Joins a servo motor to a planetary reducer in a closed cover on a pick robot, and takes away the motor's heat, about 100 W. 300 a year.

Datum: drive axis and the reducer's rear face; seen from the motor, x right, y up.
- Reducer: 46 h7 pilot, 3 long; four M5 threads, 11.5 deep, on a 58 circle at 0°.
- Its clamp hub, 38 across, stands 27 out of that face. The M4 clamp screw lies 19 from the face at x -13 and is tightened from below.
- Motor: 80 square, 70 h7 pilot 3 high, M5 on a 90 circle at 45°, shaft 19 x 35. The shaft must reach the hub's full depth, to 3 behind the datum.
- A steel plate lies above, underside at y 86, over the first 12 of depth and from x -70 to 40 at least. A gap filler of 3 W/mK is available.

The shaft's reach sets the thickness: 35 - 3 = 32. That leaves the 27 hub 1 mm short of the floor of the 4 deep motor seat.

Heat decides the outline. An 80 square block would leave the motor in still air, so this one rises to y 85.7 and widens to 110 at the top, leaving 0.3 for the filler. The filler's share is 0.0003/(3 × 0.110 × 0.012) = 0.08 K/W, about 8 K at 100 W. Aluminium 6061 conducts well and mills easily.

Both pilots are bored from the motor's side in the set-up that finishes the top, so motor, reducer and plate agree. The M5 heads sit in counterbores with 15 of grip, clear of the motor's face. A 6 mm hole from below lets a key through to the clamp screw.

The model, in FreeCAD:

```python
"""Motor adapter. The reducer's side is z = 0"""

import math

import FreeCAD as App
import Part
from FreeCAD import Vector

PITCH = {3: 0.5, 4: 0.7, 5: 0.8, 6: 1, 8: 1.25, 10: 1.5}
TAP_DRILL = {3: 2.5, 4: 3.3, 5: 4.2, 8: 6.8, 10: 8.5}
CLEAR = {3: 3.4, 4: 4.5, 5: 5.5, 6: 6.6, 8: 9, 10: 11, 16: 17.5}
COUNTERBORE = {5: 10, 6: 11, 8: 15, 10: 17.5}
THREAD = {3: 10, 4: 12, 5: 15, 8: 16, 10: 24}  # how deep blind holes are tapped
LEAD_IN = 0.5
PLATE_UP = 86
TAIL_D = 46
TAIL_PCD = 58
ADAPTER_T = 32
ADAPTER_CORNER = 4
ADAPTER_GRIP = 15
ADAPTER_SEAT = 4
RISER_OUT, RISER_LAND, PASTE_T = 70, 10, 0.3  # the adapter rises to the base plate and gives it the motor's heat
CLAMP_AT, CLAMP_OFF, ACCESS_D = 19, 13, 6
BIG_FRAME, BIG_PILOT, BIG_PCD = 80, 70, 90
UP, DOWN = Vector(0, 0, 1), Vector(0, 0, -1)


def polar(r, angle):
    return r * math.cos(math.radians(angle)), r * math.sin(math.radians(angle))


def circle_of(pcd, count, start=0):
    return [polar(pcd / 2, start + 360 * k / count) for k in range(count)]


def on_face(z, points):
    """Places for holes that enter a level face."""
    return [Vector(x, y, z) for x, y in points]


def drilled(shape, places, d, depth, lead=0.0, way=DOWN):
    """A hole from each place, with a lead-in."""
    shape = shape.cut([Part.makeCylinder(d / 2, depth, p, way) for p in places])
    if lead:
        shape = shape.cut([Part.makeCone(d / 2 + lead, d / 2, lead, p, way) for p in places])
    return shape


def drill_depth(m, depth):
    return math.ceil(depth + 3 * PITCH[m])


def tapped(shape, places, m):
    """A blind thread, drilled three pitches deeper."""
    depth = THREAD[m]
    shape = drilled(shape, places, m, depth)
    return drilled(shape, places, TAP_DRILL[m], drill_depth(m, depth))


TAIL_SCREW_SPOTS = circle_of(TAIL_PCD, 4)
ACCESS_PLACE = Vector(-CLAMP_OFF, -BIG_FRAME / 2, CLAMP_AT)  # the key's way to the hub's screw, from below; a plug shuts it


def adapter_outline():
    half, top = BIG_FRAME / 2, PLATE_UP - PASTE_T
    corner = Vector(-half, -half, 0)
    riser = Vector(-RISER_OUT, top - RISER_LAND, 0)
    slope = (riser - corner).normalize()
    points = [
        corner + slope * ADAPTER_CORNER,
        Vector(-half + ADAPTER_CORNER, -half, 0),
        Vector(half - ADAPTER_CORNER, -half, 0),
        Vector(half, -half + ADAPTER_CORNER, 0),
        Vector(half, top, 0),
        Vector(-RISER_OUT, top, 0),
        riser,
    ]
    return Part.Face(Part.makePolygon(points + points[:1]))


adapter = adapter_outline().extrude(Vector(0, 0, ADAPTER_T))
adapter = drilled(adapter, [Vector(0, 0, ADAPTER_T)], BIG_PILOT, ADAPTER_SEAT, LEAD_IN)
adapter = drilled(adapter, [Vector(0, 0, 0)], TAIL_D, ADAPTER_T, LEAD_IN, UP)

tail_screws = on_face(ADAPTER_T, TAIL_SCREW_SPOTS)
adapter = drilled(adapter, tail_screws, CLEAR[5], ADAPTER_T)
adapter = drilled(adapter, tail_screws, COUNTERBORE[5], ADAPTER_T - ADAPTER_GRIP)

adapter = tapped(adapter, on_face(ADAPTER_T, circle_of(BIG_PCD, 4, 45)), 5)
adapter = drilled(adapter, [ACCESS_PLACE], ACCESS_D, BIG_FRAME / 2, way=Vector(0, 1, 0))

result = adapter.removeSplitter()
Part.show(result)
```
